Two upright steel columns of a welding jig, each 40 mm in diameter, stand 190 mm apart and end level, about 1.1 m above their feet. A clamp arm fixed lower down loads the pair with up to 113 N m in their common plane, and this part has to hold their upper ends at their spacing; each end has an M8 thread in its centre, 18 mm deep. Nothing stands above or beside the columns there, and 200 are needed a year.

A flat bar across both column ends does this job with two screws. I saw it from 40 x 15 mm aluminium bar, 240 mm long. At 40 mm it is as wide as the columns, so each end face bears fully, and it reaches 5 mm past them at either end.

The holes are plain 9 mm clearance for M8, on 190 mm centres. They don't locate anything: their play lets the bar drop on whatever spacing the column feet have set, and friction under the screws then holds it. Two M8 x 30 screws go through the 15 mm bar and leave 15 mm for the thread, inside its 18 mm depth.

A turned cap on each column would look tidier but would tie nothing. The bar is tumbled to take off its edges, since hands come near it, and then anodised.

The part in build123d (millimetres):

```python
"""Top tie, drawn in its place on the jig: the origin is on the floor under the middle of the jig's table, the columns' feet stand at z = 347 and their upper ends lie at z = 1440, in a row along Y."""

import math
from typing import NamedTuple
from build123d import *

FLOOR = Location()
X, Y, Z = Vector(1, 0, 0), Vector(0, 1, 0), Vector(0, 0, 1)
OUT = Mode.SUBTRACT
PITCH = {3: 0.5, 4: 0.7, 5: 0.8, 6: 1.0, 8: 1.25, 10: 1.5, 12: 1.75, 14: 2.0, 16: 2.0, 22: 1.5, 36: 1.5}
TAP_DRILL = {3: 2.5, 4: 3.3, 5: 4.2, 6: 5.0, 8: 6.8, 10: 8.5, 12: 10.2, 14: 12.0, 16: 14.0, 22: 20.5, 36: 34.5}
CLEARANCE = {3: 3.4, 4: 4.5, 5: 5.5, 6: 6.6, 8: 9, 10: 11, 12: 13.5, 14: 15.5, 16: 18}
COUNTERBORE = {3: 6.5, 4: 8, 5: 10, 6: 11, 8: 15, 10: 18, 12: 20, 14: 24, 16: 26}
SUNK_HEAD = 2.24
DRILL_POINT = 0.3
LEAD_IN = 0.5
RING_LEAD_SLOPE = math.tan(math.radians(30))


def grid(us, vs):
    return [(u, v) for v in vs for u in us]


def on_z(z, spots):
    return [Vector(u, v, z) for u, v in spots]


def along(at, way, x_dir=None):
    """The place of a round piece whose own Z points that way."""
    way = Vector(way)
    return Plane(at, x_dir or (Y if abs(way.X) > 0.99 else X - way * way.X), way).location


def point(frame, at):
    return (frame * Pos(at)).position


def heading(frame, way):
    return point(frame, way) - frame.position


class Cut(NamedTuple):
    """A machined feature, from its mouth along way: drill, tap, ream, sink, seat (flat floor), bore (a seat that fits), groove or face.
    A bore that an O-ring slides into has a long lead."""
    kind: str
    at: Vector
    way: Vector
    d: float
    depth: float
    cored: float = 0
    through: bool = False
    above: float = 0
    outline: object = None
    lead: float = 0

    def seen_from(self, place):
        back = place.inverse()
        return self._replace(at=point(back, self.at), way=heading(back, self.way))


def drilled(spots, way, d, depth, through=True, above=0):
    return [Cut("drill", Vector(p), way, d, depth, through=through, above=above) for p in spots]


def tapped(spots, way, m, depth, through=False, above=0):
    return [Cut("tap", Vector(p), way, m, depth, through=through, above=above) for p in spots]


def pilot_depth(cut):
    """How deep the full diameter of the drill goes under a tap or a reamer."""
    return cut.depth if cut.through else cut.depth + (3 * PITCH[cut.d] if cut.kind == "tap" else 0.6)


def cutter(cut):
    """The metal that a feature takes away."""
    r, deep, top = cut.d / 2, cut.depth, -cut.above
    if cut.kind == "face":
        return Solid.extrude(cut.outline, cut.way * deep)
    if cut.kind == "groove":
        return turned(rectangle(cut.cored / 2, r, top, deep), along(cut.at, cut.way))
    if cut.kind == "sink":
        edge = [(r, top), (r, 0), (1, r - 1), (0, r - 1)]
    elif cut.kind == "bore":
        mouth = r + (cut.lead * RING_LEAD_SLOPE or LEAD_IN)
        edge = [(mouth, top), (mouth, 0), (r, cut.lead or LEAD_IN), (r, deep), (0, deep)]
    elif cut.kind == "seat" or cut.through:
        edge = [(r, top), (r, deep), (0, deep)]
    elif cut.kind == "drill":
        edge = [(r, top), (r, deep), (0, deep + DRILL_POINT * cut.d)]
    else:
        small, end = TAP_DRILL[cut.d] if cut.kind == "tap" else cut.d - 0.2, pilot_depth(cut)
        edge = [(r, top), (r, deep), (small / 2, deep), (small / 2, end), (0, end + DRILL_POINT * small)]
    corners = [(a, 0, b) for a, b in dict.fromkeys([(0, top), *edge])]
    return along(cut.at, cut.way) * Solid.revolve(Face(Wire.make_polygon(corners)), 360, Axis.Z)


def machine(cuts, place=None):
    """Takes the features out of the part that is being built; place is where that part lies among them."""
    for kinds in (("face",), ("seat", "groove"), ("bore",), ("sink",), ("drill", "tap", "ream")):
        tools = [cutter(c.seen_from(place) if place else c) for c in cuts if c.kind in kinds]
        if tools:
            add(tools, mode=OUT)


class Screws(NamedTuple):
    """A set of screws: where their heads bear, the way they point, and how much they clamp before their thread grips."""
    m: int
    length: float
    spots: list
    way: Vector
    grip: float
    sunk: bool = False

    def at(self, depth):
        return [p + self.way * depth for p in self.spots]

    def clear(self, start=0, end=None, recess=0, above=0):
        """Clearance holes from start to end, with a counterbore of depth recess or a countersink."""
        holes = drilled(self.at(start), self.way, CLEARANCE[self.m], (self.grip if end is None else end) - start, above=recess + above)
        if recess:
            holes += [Cut("seat", p, self.way, COUNTERBORE[self.m], recess, above=above) for p in self.at(-recess)]
        if self.sunk and not start:
            holes += [Cut("sink", p, self.way, SUNK_HEAD * self.m, 0, above=above) for p in self.spots]
        return holes

    def taps(self, through=0, above=0):
        return tapped(self.at(self.grip), self.way, self.m, through or self.length - self.grip + 2 * PITCH[self.m], bool(through), above)

    def places(self, frame):
        return [frame * along(p, -self.way) for p in self.spots]

    def on_washers(self, thick, d, recess, end, above=0):
        """Clearance holes under washers of that thickness, each sunk in a seat of diameter d."""
        seats = [Cut("seat", p, self.way, d, recess, above=above) for p in self.at(thick - recess)]
        return drilled(self.at(thick), self.way, CLEARANCE[self.m], end, above=recess + above) + seats

    def washers(self, frame, thick):
        return [frame * along(p, -self.way) for p in self.at(thick)]


def block(x0, x1, y0, y1, z0, z1):
    return Solid.make_box(abs(x1 - x0), abs(y1 - y0), abs(z1 - z0), Plane((min(x0, x1), min(y0, y1), min(z0, z1))))


def outline(corners, plane=Plane.XY):
    """A flat face through corners (u, v) or (u, v, radius)."""
    flat = Face(Wire.make_polygon([c[:2] for c in corners]))
    for u, v, r in (c for c in corners if len(c) == 3):
        flat = flat.fillet_2d(r, [min(flat.vertices(), key=lambda p: math.hypot(p.X - u, p.Y - v))])
    return plane * (flat if flat.normal_at().Z > 0 else -flat)


def rectangle(u0, u1, v0, v1, r=0):
    return [(u, v, r) if r else (u, v) for u, v in ((u0, v0), (u1, v0), (u1, v1), (u0, v1))]


def turned(profile, place=FLOOR):
    """A body of revolution from its half section: (radius, height) or (radius, height, fillet)."""
    return place * Solid.revolve(outline(profile, Plane.XZ), 360, Axis.Z)


class Bar(NamedTuple):
    """A length of flat bar or square tube between two corners, sawn across axis."""
    size: tuple
    axis: str
    cuts: list = ()
    wall: float = 0


COLUMNS = (-345, -155)
COLUMN_TOP = 1440
COLUMN_MIDDLE = sum(COLUMNS) / 2
TIE_SCREWS = Screws(8, 30, on_z(COLUMN_TOP + 15, grid([0], COLUMNS)), -Z, 15)
TOP_TIE = Bar((-20, 20, COLUMN_MIDDLE - 120, COLUMN_MIDDLE + 120, COLUMN_TOP, COLUMN_TOP + 15), "Y", TIE_SCREWS.clear())
piece = TOP_TIE

solid = block(*piece.size)
with BuildPart() as part:
    add(solid)
    if piece.wall:
        axis, k = getattr(Axis, piece.axis), "XYZ".index(piece.axis)
        fillet(part.edges().filter_by(axis), 2 * piece.wall)
        room = block(*(v + (piece.wall if i // 2 != k else 0) * (-1 if i % 2 else 1) for i, v in enumerate(piece.size)))
        add(room.fillet(piece.wall, room.edges().filter_by(axis)), mode=OUT)
    machine(piece.cuts)

result = part.part
```
